Design the vacuum tube of a cold cathode gauge, 3,000 a year, which clamps to a KF25 port (ISO 2861) and must hold 10 bar absolute inside a ring magnet whose field has to reach the cell. Heights count from the flange face: two Ø21.8 cathode cups fill 32 to 60 mm, held by a bowed 22 × 1 circlip of 1.8 mm free height; a Ø24.5 feedthrough ring seats at 68 mm, its Ø18.9 spigot reaching 2 mm lower through a 19 × 1.5 O-ring, under a collar threaded M26 × 1 from 73 to 78.5 mm. Outside, two opposite ISO 2338 pins Ø2.5 × 6 at 22.8 mm reach out to radius 20.5, and a removable head with a Ø29.3 bore and a Ø35.3 mouth slides over, rests with its inner ledge at 26.5 mm, may be pushed 1.4 mm further, and has spring contacts that meet the tube at 79 mm.

The tube must seal, stay out of the magnet's way and locate parts from both ends. I turn it from 304 bar: it doesn't shunt the field, and every bore opens from one end or the other.

- From the flange, a Ø24 bore tapers to Ø22, which squeezes the circlip on its way in. The Ø19 throat leaves a step at 60 mm for the cups.
- The circlip's groove starts at 30.7, so 1.3 mm is left for a clip 1.8 high, and it presses on the cups.
- From above, a Ø23 recess 1.15 deep squeezes the O-ring by 23%, and the ledge round it stops the ring metal to metal.
- A Ø35 band carries the pins. Its top at 25.1 stops the head's push. The pin holes are blind and leave 1.9 mm to the bore.
- The neck's wall is 2 mm: 0.9 MPa × 12 / 2 gives 5.4 MPa.

The model, in CadQuery:

```python
"""Body tube."""

import cadquery as cq
from math import radians, tan

FLANGE_D, FLANGE_RIM, FLANGE_BACK, RECESS_D, RECESS_DEPTH = 40, 3, 15, 26.2, 2.5  # ISO 2861 KF25
NECK_D, NECK_ROUND, EDGE_BREAK = 28, 0.8, 0.3
TUBE_D, TUBE_L = 29, 79
BAND_D, BAND_Z, BAND_TOP = 35, 20, 25.1  # carries the bayonet pins
INLET_D, INLET_L, CELL_D, THROAT_D = 24, 27, 22, 19
GROOVE_D, GROOVE_Z, GROOVE_W = 23, 30.7, 2  # DIN 472 22 x 1, wider than the free bow, so that its crown bears on the cup
LEDGE_Z = 68
GLAND_D = 23
GLAND_DEPTH = 1.15
THREAD_D = 26
THREAD_Z = 73
SEAT_D, RELIEF_D, RELIEF_W = 25, 26.2, 2
PIN_Z = 22.8
PIN_HOLE_D, PIN_HOLE_DEPTH, PIN_LEAD_D = 2.48, 3.6, 3  # blind, so that the vacuum wall stays whole
CELL_Z = 32
CELL_L = 28
CELL_TOP = CELL_Z + CELL_L


def lean(length, angle):
    return length * tan(radians(angle))


def turned(*points):
    """A section of (radius, height) points revolved about z."""
    return cq.Workplane("XZ").polyline(points).close().revolve(360, (0, 0, 0), (0, 1, 0))


FLANGE_ROOT = FLANGE_RIM + lean((FLANGE_D - NECK_D) / 2, FLANGE_BACK)
CELL_MOUTH = INLET_L + lean((INLET_D - CELL_D) / 2, 60)

tube = (
    turned((0, 0), (FLANGE_D / 2, 0), (FLANGE_D / 2, FLANGE_RIM), (NECK_D / 2, FLANGE_ROOT), (NECK_D / 2, BAND_Z),
           (BAND_D / 2, BAND_Z), (BAND_D / 2, BAND_TOP), (TUBE_D / 2, BAND_TOP), (TUBE_D / 2, TUBE_L), (0, TUBE_L))
    .edges(cq.selectors.NearestToPointSelector((0, 0, FLANGE_ROOT))).fillet(NECK_ROUND)
    .edges(cq.selectors.RadiusNthSelector(-2)).chamfer(EDGE_BREAK)  # both edges of the band
    .edges("<Z or >Z").chamfer(EDGE_BREAK)
)

bore = turned(
    (0, 0), (RECESS_D / 2, 0), (RECESS_D / 2, RECESS_DEPTH),
    (INLET_D / 2, RECESS_DEPTH), (INLET_D / 2, INLET_L), (CELL_D / 2, CELL_MOUTH),
    (CELL_D / 2, GROOVE_Z), (GROOVE_D / 2, GROOVE_Z), (GROOVE_D / 2, GROOVE_Z + GROOVE_W),
    (CELL_D / 2, GROOVE_Z + GROOVE_W), (CELL_D / 2, CELL_TOP),
    (THROAT_D / 2, CELL_TOP), (THROAT_D / 2, LEDGE_Z - GLAND_DEPTH),
    (GLAND_D / 2, LEDGE_Z - GLAND_DEPTH), (GLAND_D / 2, LEDGE_Z),
    (SEAT_D / 2, LEDGE_Z), (SEAT_D / 2, THREAD_Z - RELIEF_W),
    (RELIEF_D / 2, THREAD_Z - RELIEF_W), (RELIEF_D / 2, THREAD_Z),
    (THREAD_D / 2, THREAD_Z), (THREAD_D / 2, TUBE_L), (0, TUBE_L),
)
tube = tube.cut(bore)

for side in (1, -1):
    pin_plane = cq.Plane(origin=(side * BAND_D / 2, 0, PIN_Z), xDir=(0, 1, 0), normal=(side, 0, 0))
    tube = tube.copyWorkplane(cq.Workplane(pin_plane)).cskHole(PIN_HOLE_D, PIN_LEAD_D, 90, PIN_HOLE_DEPTH)

result = tube
```
